On a swivelling castor for a welding table, the wheel fork hangs from a kingpin. One part has to join the two and turn with them. Datum: the swivel axis, at the level of the fork's upper edges.
- Fork: two upright cheeks, 60 mm long in x and 4.76 mm thick, centred on the axis, outer faces 84 mm apart.
- Kingpin: a 40 mm spigot rises through the part. Its 56 mm head seats underneath.
- Above: a fixed hub whose underside is 8.9 mm up. It must not rub.
- The spring's 14 mm rod stands at x -67 and rises 3.8 mm above the datum.
- Fixed bolt heads reach down to 6.6 mm above the datum and come within 68 mm of the axis.
- Load: 5.6 kN upward from the wheel, 52.5 mm off the axis in x.
- Yearly need: 800, exposed to floor grit.

A plain disc suits a part that turns between fixed bolt heads. At 96 mm in diameter it is 60.6 mm wide over the cheeks' inner faces, which just covers their 60 mm length there; their outer corners stand slightly past it. It also stays 12 mm clear of the spring rod and 20 mm clear of the bolt heads.

The thickness is 7.94 mm, which leaves 1 mm under the fixed hub. Each cheek pushes up with 2.8 kN, 19.6 mm outside the spigot. That bends the disc with 55 Nm, about 60 MPa. The wheel's offset also twists each side with 0.15 kNm, about 120 MPa in shear at the cheeks, where the disc is narrowest. S355 carries both.

The 40.2 mm bore centres the kingpin with 0.1 mm a side, and the flat underside squares it against its head before welding. The disc is laser-cut and tumbled, then zinc-plated once fork and kingpin are welded on.

CAD program (build123d, mm):

```python
"""Swivel head."""

from build123d import *

PLAY = 0.2  # on the bore's diameter
GAP = 0.5
TAPER_BORE = 25
TAPER_T = 15
SEAL_D, SEAL_W = 30, 7
SWIVEL_D, SWIVEL_T, SWIVEL_GAP = 96, 7.94, 1
KINGPIN = [(56, 6), (40, SWIVEL_T), (SEAL_D, SWIVEL_GAP + SEAL_W + GAP),  # diameter and length of head, spigot, seal's land,
           (TAPER_BORE + 0.01, 2 * TAPER_T - 1), (TAPER_BORE, 15.5)]  # journal (k6) and M25 x 1.5
UP = (Align.CENTER, Align.CENTER, Align.MIN)
outside = SWIVEL_D
bore = KINGPIN[1][0] + PLAY
length = SWIVEL_T

with BuildPart() as ring:
    Cylinder(outside / 2, length, align=UP)
    Hole(bore / 2)

result = ring.part
```
